- Carries the whole release of a cash drawer, so that it can be built and tried before it goes into the case. 30,000 a year, indoors.
- Datum: case centreline x = 0, case front y = 0, this part's underside z = 0.
- Held by M3 screws from below at (-62, 280), (-30, 322) and (80, 296.5).
- Carries 4 mm rivet tails at (41, 300), (-2, 334) and (35.6, 318.7), and a solenoid on M3 screws at (-45.7, 300) and (-25.7, 300).
- Guides an 8 mm ejector pin that slides along y at x = 80, z = 23.4. Its spring bears on the guide's front face, y = 285, with up to 22 N. A clip on the pin stops against the guide's rear face, y = 308.
- A 6 mm striker pin enters from the front at x = 53, reaches y = 304.5 at its centre in a slam, and must be centred.
- The drawer's rear wall comes to y = 266 in a slam, above this part.
- The release's emergency lever, 2 mm thick, goes down in front of this part at y = 266, and swings between x = -12 and 7.

Everything here is a position, so one stamping should hold them all. I use 2 mm DC01 from a progressive die, with the rivet holes as pilots, then tumbled and zinc plated.

The ejector's guides are two upstands bent from the same sheet, 24 mm wide, with 8.3 mm holes. Their outer faces are 23 mm apart, a long enough grip for an 8 mm pin. The spring bends the front one: 22 N x 22.4 mm / (24 x 2² / 6) = 31 MPa.

The striker runs in a slot 6.6 mm wide, open at the front with a flared mouth, so it centres the drawer's back end as it shuts. The slot ends at y = 308, which leaves 0.5 mm behind the pin even in a slam; the latch plate never takes the blow.

Two millimetres is short for an M3 thread, so the three mounting holes are extruded into collars 1.2 mm high and tapped through 3.2 mm. They are 4 mm outside, since the sheet can't give 5 mm: over a 2.8 mm bore for a forming tap, each would take π/4 x (5² - 2.8²) x 1.2 = 16 mm³ of metal, and the bore yields only π/4 x 2.8² x 2 = 12 mm³. At 4 mm each takes 7.7 mm³, which leaves enough for the slug of a 1.7 mm pierced hole.

The part in FreeCAD (millimetres):

```python
"""Latch plate."""

import math

import FreeCAD as App
import Part
from FreeCAD import Vector

SHEET = 0.8
FOOT_H = 10
BASE_Z = FOOT_H + SHEET
DECK = BASE_Z + SHEET
OVERTRAVEL = 1.5
SQUEEZE = 3
LEDGE_Z = 38
PLATE_T, STANDOFF, COLLAR_H = 2, 3, 1.2
COLLAR_D = 4  # the metal from the bore doesn't fill 5
PLATE_Z = DECK + STANDOFF


def turned(x, y, angle):
    """The vector (x, y), turned about Z."""
    a = math.radians(angle)
    return Vector(x * math.cos(a) - y * math.sin(a), x * math.sin(a) + y * math.cos(a), 0)


CATCH_AT = Vector(41, 300, 0)
CATCH_BACK = 6.4
CATCH_TURN = 45
STRIKER_AT = CATCH_AT + Vector(12, 0, 0)
STRIKER_D = 6
PAWL_AT = Vector(-2, 334, 0)
PAWL_LIFT = 7
RIVET_D = 6
RIVET_TAIL = 4
STOP_AT = CATCH_AT + turned(-17, CATCH_BACK + RIVET_D / 2, -CATCH_TURN)
SOLENOID_HOLES = 20
PLUNGER_EYE = 31.3
EAR_ARM = 34
PIN_AT = Vector(-PAWL_AT.x - 0.25, -EAR_ARM, 0)  # the solenoid's pin, from the pawl's rivet; it pulls on the side of its hole
SOLENOID_AT = PAWL_AT + Vector(turned(PIN_AT.x, PIN_AT.y, -PAWL_LIFT).x - PLUNGER_EYE, -EAR_ARM, 0)
TAIL_Y = 266
EJECTOR_X = 80
EJECTOR_D = 8
GUIDES = (285, 308)
PLATE_SCREWS = [(-62, 280), (-30, 322), (EJECTOR_X, sum(GUIDES) / 2)]

SOLENOID_SCREWS = [SOLENOID_AT + Vector(s * SOLENOID_HOLES / 2, 0, 0) for s in (-1, 1)]
RIVETS = [CATCH_AT, PAWL_AT, STOP_AT]

bend, front = 2 * PLATE_T, TAIL_Y + 5
post = LEDGE_Z - PLATE_Z - bend

plate = Part.makeBox(134, PAWL_AT.y + 8 - front, PLATE_T, Vector(-70, front, 0))
plate = plate.makeFillet(3, [e for e in plate.Edges if e.BoundBox.ZLength > 1])
tab_w = GUIDES[1] - GUIDES[0] - 2 * bend - 2
tab = Part.makeBox(32, tab_w, PLATE_T, Vector(EJECTOR_X - 20, sum(GUIDES) / 2 - tab_w / 2, 0))
plate = plate.fuse(tab)

# centres the striker
slot_r = (STRIKER_D + 0.6) / 2
slot_y = STRIKER_AT.y + STRIKER_D / 2 + OVERTRAVEL + SQUEEZE + 0.5 - slot_r
slot = Part.makeBox(2 * slot_r, slot_y - front, PLATE_T, Vector(STRIKER_AT.x - slot_r, front, 0))
slot_end = Part.makeCylinder(slot_r, PLATE_T, Vector(STRIKER_AT.x, slot_y, 0))
half = (STRIKER_D + 6) / 2
top = half - 12 / math.tan(math.radians(75))
corners = [(-half, 0), (half, 0), (top, 12), (-top, 12), (-half, 0)]
outline = Part.makePolygon([Vector(STRIKER_AT.x + x, front + y, 0) for x, y in corners])
lead_in = Part.Face(outline).extrude(Vector(0, 0, PLATE_T))
plate = plate.cut(slot.fuse(slot_end)).cut(lead_in)

for places, d in ((RIVETS, RIVET_TAIL + 0.1), (SOLENOID_SCREWS, 3.6)):  # the solenoid is set in its holes
    for place in places:
        plate = plate.cut(Part.makeCylinder(d / 2, PLATE_T, place))

# the ejector's two guides, bent up from the tab
leg_top = bend + post + 9


def trough(inset):
    """A block as long as the guides, inset from their outside, with its lower edges rounded to the bend."""
    block = Part.makeBox(
        24,
        GUIDES[1] - GUIDES[0] - 2 * inset,
        leg_top - inset,
        Vector(EJECTOR_X - 12, GUIDES[0] + inset, inset),
    )
    lower = [e for e in block.Edges if e.BoundBox.XLength > 1 and e.BoundBox.ZMax < inset + 0.01]
    return block.makeFillet(bend - inset, lower)


guides = trough(0).cut(trough(PLATE_T))
guides = guides.makeFillet(
    4,
    [e for e in guides.Edges if e.BoundBox.ZMin > leg_top - 0.01 and e.BoundBox.XLength < 0.01],
)
guides = guides.cut(
    Part.makeCylinder(
        (EJECTOR_D + 0.3) / 2,
        GUIDES[1] - GUIDES[0],
        Vector(EJECTOR_X, GUIDES[0], bend + post),
        Vector(0, 1, 0),
    )
)
plate = plate.fuse(guides)

# extruded and tapped M3
for x, y in PLATE_SCREWS:
    plate = plate.fuse(Part.makeCylinder(COLLAR_D / 2, PLATE_T + COLLAR_H, Vector(x, y, 0)))
    plate = plate.cut(Part.makeCylinder(1.5, PLATE_T + COLLAR_H, Vector(x, y, 0)))

result = plate.removeSplitter()
Part.show(result)
```
